A drone's spray tank is moulded without openings and gets its filling mouth as a separate piece. The datum is the flat on the tank where this piece stands.

- Tank: HDPE, 3 mm wall, with a 44 mm hole.
- The joint must be permanent and tight, without glue or a gasket.
- The mouth's rim lies 50 mm above the flat, to reach out from under the airframe.
- Cap: internal thread M50 x 3; a flat rubber ring in its ceiling closes on the mouth's rim.
- A straight 28 mm spout, held 15° off the neck's axis, must enter at least 30 mm.
- Farm chemicals, and daily opening by hand.
- 120 a year.

The permanent joint settles the material: HDPE welds to an HDPE tank when the neck is spun against it. At 120 a year it is turned from bar, so the thread needs no mould.

The slanted spout sets the bore. It takes 28 / cos 15° = 29 mm across, plus 30 x tan 15° = 8 mm for its slope, so 37 mm is the least. I bore 40 mm.

In the relief below the M50 x 3 thread, which is 2.1 mm deep, 2.9 mm of wall remains. The mouth's rim is chamfered by 1.5 mm, so the cap starts easily.

At the foot a 54 mm flange, 2 mm thick, gives the weld its face. A 43.9 mm pilot, as deep as the tank's wall, centres the neck in the hole while it spins. A 5 mm plain length above the flange lets the threading tool run out.

The model, in FreeCAD:

```python
"""Filler neck."""

import FreeCAD as App
import Part
from FreeCAD import Vector

SLIP = 0.1  # play of the pilot in the tank's hole
TANK_WALL = 3
FILLER_M, FILLER_PITCH, FILLER_H, FILLER_BORE, FILLER_RELIEF = 50, 3, 50, 40, 5
NECK_LIP = 2
thread = FILLER_M
pitch = FILLER_PITCH
height = FILLER_H
bore = FILLER_BORE
relief = FILLER_RELIEF

neck = Part.makeCylinder(thread / 2, height - NECK_LIP - relief, Vector(0, 0, NECK_LIP + relief))
top = [e for e in neck.Edges if abs(e.CenterOfMass.z - height) < 1e-4]
neck = neck.makeChamfer(pitch / 2, top)
core = Part.makeCylinder(thread / 2 - 0.7 * pitch, height)
lip = Part.makeCylinder(thread / 2 + NECK_LIP, NECK_LIP)
pilot = Part.makeCylinder((bore - SLIP) / 2 + NECK_LIP, TANK_WALL, Vector(0, 0, -TANK_WALL))
neck = neck.multiFuse([core, lip, pilot])
hole = Part.makeCylinder(bore / 2, height + TANK_WALL + 2, Vector(0, 0, -TANK_WALL - 1))
neck = neck.cut(hole).removeSplitter()

result = neck
Part.show(result)
```
